The last pinion in a servo drives the output gear and takes the train's highest tooth load: 129 N at stall, from 0.43 N m less a tenth for friction, reversing. It turns freely on a fixed, hardened 1.5 mm pin, which is the datum axis; heights count from the gear deck.

The output gear stands 11 mm away: 32 teeth, module 0.5, profile shift -0.35, teeth from z 3.65 to 7.65. The ratio is 32:12. A steel wheel, 2 mm wide from z 8 to 10, sits on the pinion and drives it; its hole can be cut to suit. Below, another pinion turns on the same pin with its top at z 3.55, and a fixed bush starts at z 10.15. Tilt on the pin should stay under 0.25°. Grease is applied once, at assembly. We need 100,000 a year.

Twelve teeth at module 0.5 would be undercut at a 20° pressure angle without a shift of about 0.30. I use +0.35, which matches the gear's -0.35 and keeps the 11 mm centres.

The pinion is 6.4 mm long, from z 3.6 to 10. The lower 4.4 mm has full teeth and covers the output gear's whole width. Over the top 2 mm the teeth are turned down to 6.6 mm and run on through the wheel as its key, so no separate joint is needed.

The bore is 1.52 mm. Over the 6.1 mm between its chamfers, 0.02 mm of play allows 0.19° of tilt. About 1.8 mm of steel remains between bore and tooth root.

For 129 N on small teeth I choose 42CrMo4, turned, reamed, hobbed and hardened to 50 HRC. The bore is finished before hardening, so its distortion has to be checked. Small chamfers lead in the wheel and the pin.

The part in CadQuery (millimetres):

```python
"""Third pinion. Origin: on the pin's axis at the pinion's lower end, 3.6 above the gear deck."""

from math import acos, cos, pi, radians, sin, tan
import cadquery as cq

SLIP = 0.05  # play at a locating lip, a pilot or a thrust face


class Gear:
    def __init__(self, module, teeth, shift, z0, z1):
        self.module = module
        self.teeth = teeth
        self.shift = shift
        self.z0 = z0
        self.z1 = z1

    @property
    def pitch_d(self):
        return self.module * self.teeth

    @property
    def tip_d(self):
        return self.pitch_d + 2 * self.module * (1 + self.shift)

    @property
    def root_d(self):
        return self.tip_d - 4.5 * self.module

    @property
    def seat_d(self):
        """A pinion's teeth are turned down to this where they key its wheel."""
        return self.pitch_d + 1.2 * self.module

    @property
    def width(self):
        return self.z1 - self.z0


PRESSURE_ANGLE, SHIFT, BACKLASH = 20, 0.35, 0.02
WHEEL_1 = Gear(0.3, 50, -SHIFT, 0.4, 1.4)
PINION_1 = Gear(0.3, 10, SHIFT, WHEEL_1.z0, 3.55)
PINION_2 = Gear(0.4, 10, SHIFT, 5, 10)
WHEEL_3 = Gear(0.4, 35, -SHIFT, 8, PINION_2.z1)
PINION_3 = Gear(0.5, 12, SHIFT, PINION_1.z1 + SLIP, WHEEL_3.z1)
SEAT_LEAD = 0.15
GEAR_BORE = 1.52


def polar(radius, angle):
    return radius * cos(angle), radius * sin(angle)


def half_tooth(gear, diameter):
    """Half the angle that an involute tooth takes at a diameter."""
    alpha = radians(PRESSURE_ANGLE)
    there = acos(min(1, gear.pitch_d * cos(alpha) / diameter))
    thickness = gear.module * (pi / 2 + 2 * gear.shift * tan(alpha)) - BACKLASH
    return thickness / gear.pitch_d + tan(alpha) - alpha - tan(there) + there


def gear_plan(gear):
    """Involute teeth with rounded roots, the first on +X."""
    start = max(gear.root_d + 0.7 * gear.module, gear.pitch_d * cos(radians(PRESSURE_ANGLE)))
    flank = [start + (gear.tip_d - start) * (k / 4) ** 1.5 for k in range(5)]
    step, foot = 2 * pi / gear.teeth, half_tooth(gear, start)
    plan = cq.Workplane("XY").moveTo(*polar(start / 2, -foot))
    for a in (k * step for k in range(gear.teeth)):
        up, down = ([polar(d / 2, a + side * half_tooth(gear, d)) for d in flank] for side in (-1, 1))
        plan = (
            plan.spline(up[1:], includeCurrent=True)
            .threePointArc(polar(gear.tip_d / 2, a), down[-1])
            .spline(down[-2::-1], includeCurrent=True)
            .threePointArc(polar(gear.root_d / 2, a + step / 2), polar(start / 2, a + step - foot))
        )
    return plan.close()


def pinion(gear, seat_l):
    """A pinion that runs on a pin, its teeth turned down at the top, where they key the wheel."""
    r, end = gear.seat_d / 2, gear.width
    turned = (
        cq.Workplane("XZ")
        .polyline([(x, end - z) for x, z in ((r - SEAT_LEAD, 0), (r, SEAT_LEAD), (r, seat_l), (gear.tip_d, seat_l), (gear.tip_d, 0))])
        .close()
        .revolve(360, (0, 0), (0, 1))
    )
    return (
        gear_plan(gear)
        .extrude(gear.width)
        .cut(turned)
        .faces(">Z")
        .workplane(origin=(0, 0, 0))
        .hole(GEAR_BORE)
        .edges("%CIRCLE")
        .filter(lambda e: abs(e.radius() - GEAR_BORE / 2) < 1e-5)
        .chamfer(SEAT_LEAD)
    )


result = pinion(PINION_3, WHEEL_3.width)
```
